This is the frame of a light air gripper, 1,500 a year: it holds the lower half of a vane motor and stands on the finger slide, and heights run up from that seat. Above, it closes a 24 mm chamber with its floor at 11.8 mm, takes an upper housing (26 mm spigot ending at 18, three M3 on a 30.5 mm circle at 19.5), a 5 x 8 x 2.5 bearing from 6.4, an O-ring in an 8.6 mm bore and a 5 mm post 8.5 mm off the axis, ending at 10.15, all at 0.6 MPa and 61 N on the bearing. Below move a 31 mm cam with finger rollers, up to 2.7, a 6.4 mm roller on the 5 mm shaft that comes through from the motor, up to 3.3, and a magnet carrier (x ±5, y 9 to 12.4, up to 8.8); the slide has a 34 mm register and four M2.5 at ±16, ±10.5, two 4 mm switches lie on the +y side, and the other three sides take two M3 12 mm apart with a 3 mm dowel between.

Chamber, seal bore and bearing seat must share one axis, and all open upward, so I turn the piece from 6061 bar and then mill flats, pockets and holes. Aluminium keeps it light and lets the switches see the magnet. Anodising, 20 µm thick, gives the rubber a hard track.

The block is 45 mm round, cut to 42 x 36, which gives three flat mounting faces; above it a 35.5 mm neck carries the housing joint. A 32 mm pocket clears the cam by 0.5 mm all round.

The magnet pocket is a tight spot. It rises to 9.2 mm, which leaves 2.6 mm under the chamber floor but only 0.85 mm under the post's pocket. The lower switch groove comes within 0.6 mm of it and the upper within 0.8 mm, so the magnet is near. They are 4.2 mm round with a 3 mm mouth, so a 4 mm switch slides in from the end and can't fall out through the mouth. The ends stay open, so the switch's own set screw must clamp it.

CAD program (CadQuery, mm):

```python
"""Adapter body. The frame: lower half of the vane chamber, cam pocket and side mounting faces. Origin: middle of its seat."""

import math
import cadquery as cq

JAW_Z = 2                       # the fingers' jaw face
ADAPTER_Z = 14                  # the adapter's seat on the slide
TOP_Z = JAW_Z + 41.5            # top mounting face
SHOULDER_Z = TOP_Z - 15.7
JOINT_Z = TOP_Z - 10            # between the two housings
SIDE_HOLE_Z = JAW_Z + 17
M3 = (3, 0.5, 2.5)
M2_5 = (2.5, 0.45, 2.05)
DRILL_POINT = 140
EDGE = 0.2                      # broken edges
LEAD = 0.3                      # lead-in chamfers
CHAMBER_D, CHAMBER_H, CHAMBER_R = 24, 12.7, 1.5
CHAMBER_Z = TOP_Z - 5 - CHAMBER_H / 2               # its middle
MOUTH_EASE = 0.05               # eases each half's mouth for the seals, by less than their squeeze
SPIGOT_D = 26
SPIGOT_H = 1.5
SEAL_BORE = 8.6
BEARING_OD = 8
BEARING_W = 2.5
BEARING_SPAN = 18.5             # between the bearings' inner faces
BEARING_PROUD = 0.1             # each bearing stands this far into its seal bore
RELIEF_D, RELIEF_H = 6.6, 0.2   # clears the inner rings
STOPPER_D = 5
STOPPER_AT = 8.5
POCKET_DEPTH = 1.75
BODY_D = 35.5
MOUNT_SINK = 3.4
BOLT_PCD = 30.5
BOLT_ANGLES = (90, 210, 330)
BLOCK_D, BLOCK_L, BLOCK_W, BLOCK_CHAMFER = 45, 42, 36, 0.4
SIDE_PITCH, SIDE_DEPTH, SIDE_DRILL = 12, 6, 7.2     # 2 x M3 and a dowel hole on three faces
DOWEL_D, DOWEL_PILOT, DOWEL_SINK = 3, 2.8, 4.2      # for a dowel ISO 2338, 3 mm
CROSS_GROOVE_Z, CROSS_GROOVE_W, CROSS_GROOVE_DEPTH = 22, 2.5, 1.7
SWITCH_D, SWITCH_MOUTH, SWITCH_AT = 4.2, 3, 15.5    # for round 4 mm auto switches
SWITCH_Z = (SHOULDER_Z - 3.5, SHOULDER_Z - 8.2)
BOLT_THREAD, BOLT_DRILL = 5, 5.8
CAM_POCKET_D, CAM_POCKET_H = 32, 3
REGISTER_D, REGISTER_H, REGISTER_PLAY = 34, 1.1, 0.04   # centres the slide
STEM_BORE, ROLLER_RECESS_D, ROLLER_RECESS_H = 5.4, 6.8, 0.5
MAGNET_POCKET_L, MAGNET_POCKET_Y, MAGNET_POCKET_H, MAGNET_POCKET_R = 14, (8, 12.8), 9.2, 1.6
FIXTURE_HOLE_D, FIXTURE_HOLE_X, FIXTURE_HOLE_DEPTH = 2.5, -10.5, 5  # clocks the body in its fixtures
BASE_THREAD, BASE_DRILL = 5.4, 6.4
DIMPLE_D, DIMPLE_DEPTH, DIMPLE_Z, DIMPLE_ANGLES = 0.9, 0.1, 30.1, (-45, -40)
SCREW_X = 16
SCREW_Y = 10.5


def polar(radius, angle):
    return radius * math.cos(math.radians(angle)), radius * math.sin(math.radians(angle))


def point_height(d, angle=DRILL_POINT):
    """How far a drill's tip runs ahead of its full diameter."""
    return d / 2 / math.tan(math.radians(angle / 2))


def turned(points):
    """Half a section through corners (r, z), revolved about the z axis."""
    return cq.Workplane("XZ").polyline(points).close().revolve(360, (0, 0, 0), (0, 1, 0))


def blind_hole(d, depth, drill_d, drill_depth, sink, angle=DRILL_POINT):
    """What a blind tapped or reamed hole takes away, from z = 0 down: countersink, full size, drilling, point."""
    return turned([(0, 0), (sink / 2, 0), (d / 2, (d - sink) / 2), (d / 2, -depth), (drill_d / 2, -depth),
                   (drill_d / 2, -drill_depth), (0, -drill_depth - point_height(drill_d, angle))])


def tapped_hole(thread, depth, drill_depth, sink=None, angle=DRILL_POINT):
    d, _, drill_d = thread
    return blind_hole(d, depth, drill_d, drill_depth, sink or d + 2 * EDGE, angle)


def drilling(d, depth, angle=DRILL_POINT):
    """What a plain drill takes away, from z = 1 down."""
    return turned([(0, 1), (d / 2, 1), (d / 2, -depth), (0, -depth - point_height(d, angle))])


def placed(tool, points):
    """The tool at each point of a workplane, its z along the workplane's normal."""
    return points.eachpoint(lambda loc: tool.val().moved(loc), True)


def radial(angle, radius, z):
    """A workplane on a round wall: z points outward, x runs level and clockwise."""
    return cq.Workplane(cq.Plane(origin=(*polar(radius, angle), z), xDir=(*polar(1, angle - 90), 0),
                                 normal=(*polar(1, angle), 0)))


def across(angle):
    """An upright workplane through the axis: x points outward at that angle, y up."""
    return cq.Workplane(cq.Plane(origin=(0, 0, 0), xDir=(*polar(1, angle), 0), normal=(*polar(1, angle - 90), 0)))


def from_below(z):
    """A level workplane that faces down."""
    return cq.Workplane(cq.Plane(origin=(0, 0, z), xDir=(1, 0, 0), normal=(0, 0, -1)))


def motor_bore(middle, way, floor):
    """One housing's half of the vane chamber, seal bore and bearing seat, inward from the chamber's mouth.
    way: 1 in the upper body, -1 in the adapter; floor: the play over the bearing."""
    end, step = CHAMBER_H / 2, BEARING_SPAN / 2 + BEARING_PROUD
    seat = BEARING_SPAN / 2 + BEARING_W + floor
    mouth = way * (JOINT_Z - SPIGOT_H - CHAMBER_Z)
    corners = [(CHAMBER_D / 2 + MOUTH_EASE, mouth), (CHAMBER_D / 2, mouth + LEAD),
               (CHAMBER_D / 2, end), (SEAL_BORE / 2 + LEAD, end), (SEAL_BORE / 2, end + LEAD),
               (SEAL_BORE / 2, step), (BEARING_OD / 2, step + (SEAL_BORE - BEARING_OD) / 2),
               (BEARING_OD / 2, seat), (RELIEF_D / 2, seat), (RELIEF_D / 2, seat + RELIEF_H)]
    return [(r, middle + way * z) for r, z in corners]


BLOCK_H, NECK_TOP = SHOULDER_Z - ADAPTER_Z, JOINT_Z - ADAPTER_Z
ADAPTER_NECK = [(BODY_D / 2 - EDGE, NECK_TOP), (BODY_D / 2, NECK_TOP - EDGE), (BODY_D / 2, BLOCK_H),
                (BLOCK_D / 2 - BLOCK_CHAMFER, BLOCK_H), (BLOCK_D / 2, BLOCK_H - BLOCK_CHAMFER)]
ADAPTER_FOOT = [((REGISTER_D - REGISTER_PLAY) / 2 - LEAD, -REGISTER_H), ((REGISTER_D - REGISTER_PLAY) / 2, LEAD - REGISTER_H),
                ((REGISTER_D - REGISTER_PLAY) / 2, 0), (BLOCK_D / 2 - EDGE, 0), (BLOCK_D / 2, EDGE)]
ADAPTER_BORE = [(SPIGOT_D / 2 + LEAD, NECK_TOP), (SPIGOT_D / 2, NECK_TOP - LEAD), (SPIGOT_D / 2, NECK_TOP - SPIGOT_H),
                *motor_bore(CHAMBER_Z - ADAPTER_Z, -1, 0)]
ADAPTER_POCKET = [(CAM_POCKET_D / 2, -REGISTER_H), (CAM_POCKET_D / 2, CAM_POCKET_H), (ROLLER_RECESS_D / 2, CAM_POCKET_H),
                  (ROLLER_RECESS_D / 2, CAM_POCKET_H + ROLLER_RECESS_H)]
SIDE_FACES = {0: BLOCK_L / 2, 180: BLOCK_L / 2, 270: BLOCK_W / 2}       # direction: distance from the axis

body = turned([*ADAPTER_NECK[::-1], *ADAPTER_BORE, (STEM_BORE / 2, ADAPTER_BORE[-1][1]),
               (STEM_BORE / 2, ADAPTER_POCKET[-1][1]), *ADAPTER_POCKET[::-1], *ADAPTER_FOOT])
# the chamber's floor corner
chamber_floor = CHAMBER_Z - ADAPTER_Z - CHAMBER_H / 2
body = body.edges("%CIRCLE").filter(
    lambda e: abs(e.radius() - CHAMBER_D / 2) < 0.001 and abs(e.Center().z - chamber_floor) < 0.001
).fillet(CHAMBER_R)

# four flats, their upper edges broken
for angle, at in {**SIDE_FACES, 90: BLOCK_W / 2}.items():
    flat = across(angle).polyline([(at, -1), (BLOCK_D, -1), (BLOCK_D, BLOCK_H), (at - EDGE, BLOCK_H),
                                   (at, BLOCK_H - EDGE)]).close()
    body = body.cut(flat.extrude(BLOCK_D / 2, both=True))

# side mounting: two threads and a dowel hole on three faces
thread = tapped_hole(M3, SIDE_DEPTH, SIDE_DRILL, MOUNT_SINK)
dowel = blind_hole(DOWEL_D, SIDE_DEPTH, DOWEL_PILOT, SIDE_DRILL, DOWEL_SINK)
for angle, at in SIDE_FACES.items():
    face = radial(angle, at, SIDE_HOLE_Z - ADAPTER_Z)
    body = body.cut(placed(dowel, face.pushPoints([(0, 0)])))
    body = body.cut(placed(thread, face.pushPoints([(-SIDE_PITCH / 2, 0), (SIDE_PITCH / 2, 0)])))

# cross groove on the +x face
body = body.cut(
    cq.Workplane("XY", origin=(BLOCK_L / 2, 0, CROSS_GROOVE_Z - ADAPTER_Z))
    .box(2 * CROSS_GROOVE_DEPTH, BLOCK_W, CROSS_GROOVE_W, centered=(True, True, False))
)

# switch grooves
body = body.cut(
    cq.Workplane("YZ").pushPoints([(SWITCH_AT, z - ADAPTER_Z) for z in SWITCH_Z])
    .circle(SWITCH_D / 2).extrude(BLOCK_D / 2, both=True)
)
body = body.cut(
    cq.Workplane("YZ").pushPoints([(SWITCH_AT + SWITCH_D / 2, z - ADAPTER_Z) for z in SWITCH_Z])
    .rect(SWITCH_D, SWITCH_MOUTH).extrude(BLOCK_D / 2, both=True)
)

# from above: bolt threads and stopper pocket
bolt = tapped_hole(M3, BOLT_THREAD, BOLT_DRILL)
body = body.cut(placed(bolt, cq.Workplane("XY", origin=(0, 0, NECK_TOP))
                       .pushPoints([polar(BOLT_PCD / 2, a) for a in BOLT_ANGLES])))
body = body.cut(
    cq.Workplane("XY", origin=(0, STOPPER_AT, CHAMBER_Z - ADAPTER_Z))
    .circle(STOPPER_D / 2).extrude(-(CHAMBER_H / 2 + POCKET_DEPTH))
)

# from below: magnet pocket, threads for the slide, fixture hole
body = body.cut(
    cq.Workplane("XY", origin=(0, sum(MAGNET_POCKET_Y) / 2, 0))
    .box(MAGNET_POCKET_L, MAGNET_POCKET_Y[1] - MAGNET_POCKET_Y[0], MAGNET_POCKET_H, centered=(True, True, False))
    .edges("|Z").fillet(MAGNET_POCKET_R)
)
screw, fixture = tapped_hole(M2_5, BASE_THREAD, BASE_DRILL), drilling(FIXTURE_HOLE_D, FIXTURE_HOLE_DEPTH)
body = body.cut(placed(screw, from_below(0).rarray(2 * SCREW_X, 2 * SCREW_Y, 2, 2)))
body = body.cut(placed(fixture, from_below(CAM_POCKET_H).pushPoints([(FIXTURE_HOLE_X, 0)])))

# two dimples in the neck
dimple = drilling(DIMPLE_D, DIMPLE_DEPTH, 118)
for angle in DIMPLE_ANGLES:
    body = body.cut(placed(dimple, radial(angle, BODY_D / 2, DIMPLE_Z - ADAPTER_Z).pushPoints([(0, 0)])))

result = body
```
